On the flat roof of a white laboratory robot, 650 mm wide and 600 deep, a light shell must cover the air-cleaning gear and let the fan draw 100 m³/h through it from the rear for about 25 Pa. From the case's front and middle, the gear stands on a tray reaching 270 mm to each side and from 160 to 588 back; its tallest piece is a filter 457 wide and 203 deep, centred 402 back, whose cover and screws rise 81 mm above the roof. Four M3 screws come up through the tray at 150 to each side, 171 back, and 259 to each side, 245 back. The shell may rise 120 mm above the roof, is wiped daily, and is made 300 times a year.

A shell about 645 mm wide would need a very large injection mould, which 300 a year can't carry. Thermoformed ABS needs one simple tool and gives a tough, wipeable skin; the wall is 2.8 mm.

Forming asks for draft and soft corners. Front and front sides lean by 11°, the front corners have a 60 mm radius in plan, and the upper edges are rounded. The shell is narrow in front, 558 mm, which still clears the tray by more than 5 mm at each side. It flares to nearly the case's width at the rear.

The crown rises from front to rear to about 110 mm, which clears the filter's cover. Six shallow grooves cross it.

After forming, 74 holes of 11 mm are drilled in the rear wall. They give 7,000 mm², so air enters at 0.0278 / 0.0070 = 4 m/s. The plain inner walls leave room to bond brackets for the four screws.

The model, in FreeCAD:

```python
"""Cap shell. The origin lies under the middle of the case's front, on the bench, 663 below the roof (TOP); y runs back and z up."""

import math
import FreeCAD as App
import Part
from FreeCAD import Vector

BACK = Vector(0, 1, 0)
SIDES = (1, -1)


def oblong(u, v, r, z):
    """A rectangle with rounded corners, at the height z."""
    (u0, u1), (v0, v1) = u, v
    k = r * (1 - math.sqrt(0.5))
    line = lambda a, b: Part.makeLine(Vector(*a, z), Vector(*b, z))
    arc = lambda *points: Part.Arc(*[Vector(*p, z) for p in points]).toShape()
    return Part.Wire([
        line((u0 + r, v0), (u1 - r, v0)),
        arc((u1 - r, v0), (u1 - k, v0 + k), (u1, v0 + r)),
        line((u1, v0 + r), (u1, v1 - r)),
        arc((u1, v1 - r), (u1 - k, v1 - k), (u1 - r, v1)),
        line((u1 - r, v1), (u0 + r, v1)),
        arc((u0 + r, v1), (u0 + k, v1 - k), (u0, v1 - r)),
        line((u0, v1 - r), (u0, v0 + r)),
        arc((u0, v0 + r), (u0 + k, v0 + k), (u0 + r, v0)),
    ])


def middle(edge):
    return edge.valueAt((edge.FirstParameter + edge.LastParameter) / 2)


HALF, REAR, TOP = 325, 600, 663
CAP_WALL, CAP_FRONT, CAP_HALF, CAP_CORNER, CAP_DRAFT, CAP_GAP = 2.8, 151, 279, 60, 11, 0.2
CAP_FLARE_R, CAP_FLARE_START = 180, 378
CAP_FLARE_CENTRE = Vector(CAP_HALF + CAP_FLARE_R, CAP_FLARE_START, 0)
CAP_FLARE = [CAP_FLARE_CENTRE + Vector(-math.cos(math.radians(a)), math.sin(math.radians(a)), 0) * CAP_FLARE_R for a in (0, 27, 54)]
CAP_CREASE, CAP_ROUND, CAP_CREASE_RISE, CAP_BEVEL = 731, 8, 5.6, 30  # height at the front, radius, and degrees
CAP_CROWN, CAP_BLEND = [(130, 729), (300, 759), (530, 773)], 14
CAP_HOOP = [(TOP - 12, 323.5, 598.5), (690, 320, 593), (715, 313, 582), (744, 300, 560), (761, 287, 538), (778, 262, 490)]  # z, half width, rear
CAP_GROOVES, CAP_GROOVE_W, CAP_GROOVE_DEEP = [362 + 21 * k for k in range(6)], 10, 1.2
CAP_VENTS, CAP_VENT_D = [(x, TOP + z) for x in range(-252, 253, 14) for z in (11, 25)], 11  # the fan's intake, 7,000 mm2


def crossbar(y, z, r):
    """A cylinder along x, over the cap's whole width."""
    bar = Part.makeCylinder(r, 2 * (HALF + 20))
    bar.Placement = App.Placement(Vector(-HALF - 20, y, z), App.Rotation(Vector(1, 1, 1), 120))
    return bar


def cap_ring(inset, o, n=Vector(0, 0, 1)):
    """The cap's plan drawn in by inset, as it lies on the plane through o with the normal n."""
    half, front, r = CAP_HALF - inset, CAP_FRONT + inset, CAP_CORNER - inset * 0.8
    at = lambda x, y: Vector(x, y, o.z - (y - o.y) * n.y / n.z)
    sides = []
    for s in SIDES:
        flare = [at(s * p.x, p.y) for p in (q + (q - CAP_FLARE_CENTRE) * (inset / CAP_FLARE_R) for q in CAP_FLARE)]
        corner = [at(s * (half - r + r * math.sin(math.radians(a))), front + r - r * math.cos(math.radians(a))) for a in (0, 45, 90)]
        end = at(flare[2].x, REAR + 60)
        sides.append((corner[0], end, [Part.Arc(*corner).toShape(), Part.makeLine(corner[2], flare[0]), Part.Arc(*flare).toShape(), Part.makeLine(flare[2], end)]))
    (a0, a1, right), (b0, b1, left) = sides
    return Part.Wire([Part.makeLine(b0, a0), *right, Part.makeLine(a1, b1), *left[::-1]])


def cap_body(wall, foot):
    """The cap's outer body, or the room that lies wall inside it, from the height foot up."""
    draft, bevel = math.radians(CAP_DRAFT), math.radians(CAP_BEVEL)
    rise = Vector(0, -math.sin(math.radians(CAP_CREASE_RISE)), math.cos(math.radians(CAP_CREASE_RISE)))
    drop = wall * math.tan((math.pi / 2 - draft - bevel) / 2)
    side = lambda z: wall / math.cos(draft) + (z - TOP) * math.tan(draft)
    crease = side(CAP_CREASE - drop)
    rings = [*[cap_ring(side(z), Vector(0, 0, z)) for z in sorted({foot, TOP})],
             cap_ring(crease, Vector(0, CAP_FRONT + crease, CAP_CREASE - drop), rise),
             cap_ring(crease + 22 / math.tan(bevel), Vector(0, CAP_FRONT + crease, CAP_CREASE - drop + 22), rise)]
    hoop = []
    for k, (z, half, rear) in enumerate(CAP_HOOP):
        a, b = CAP_HOOP[max(k - 1, 0)], CAP_HOOP[min(k + 1, len(CAP_HOOP) - 1)]
        across, back = (wall * math.hypot(1, (b[i] - a[i]) / (b[0] - a[0])) for i in (1, 2))
        hoop.append(oblong((across - half, half - across), (100, rear - back), 14 + 6 * k - wall, z))
    crown = Part.Circle(*[Vector(y, z - wall, 0) for y, z in CAP_CROWN])
    centre, radius = crown.Center, crown.Radius
    groove_r = CAP_GROOVE_W ** 2 / 8 / CAP_GROOVE_DEEP + CAP_GROOVE_DEEP / 2 + wall

    body = Part.makeLoft(rings, True, True)
    creases = [e for e in body.Edges
               if middle(e).y < CAP_FLARE[2].y and Part.Vertex(middle(e)).distToShape(rings[-2])[0] < 0.01]
    body = body.makeFillet(CAP_ROUND - wall, creases)

    body = body.common(crossbar(centre.x, centre.y, radius))
    top = max([f for f in body.Faces if isinstance(f.Surface, Part.Cylinder)], key=lambda f: f.Area)
    body = body.makeFillet(CAP_BLEND - wall, [e for e in top.Edges if middle(e).y < CAP_FLARE[2].y])

    body = body.common(Part.makeLoft(hoop, True, False, False, 8))
    grooves = [crossbar(y, centre.y + math.sqrt((radius + groove_r - CAP_GROOVE_DEEP) ** 2 - (y - centre.x) ** 2), groove_r) for y in CAP_GROOVES]
    return body.cut(grooves)


cap = cap_body(0, TOP).cut(cap_body(CAP_WALL, TOP - 10))
cap = cap.cut(Part.makeBox(2 * HALF + 40, REAR, 20, Vector(-HALF - 20, 100, TOP + CAP_GAP - 20)))
cap = cap.cut([Part.makeCylinder(CAP_VENT_D / 2, 25, Vector(x, REAR - 25, z), BACK) for x, z in CAP_VENTS])

result = cap
Part.show(result)
```
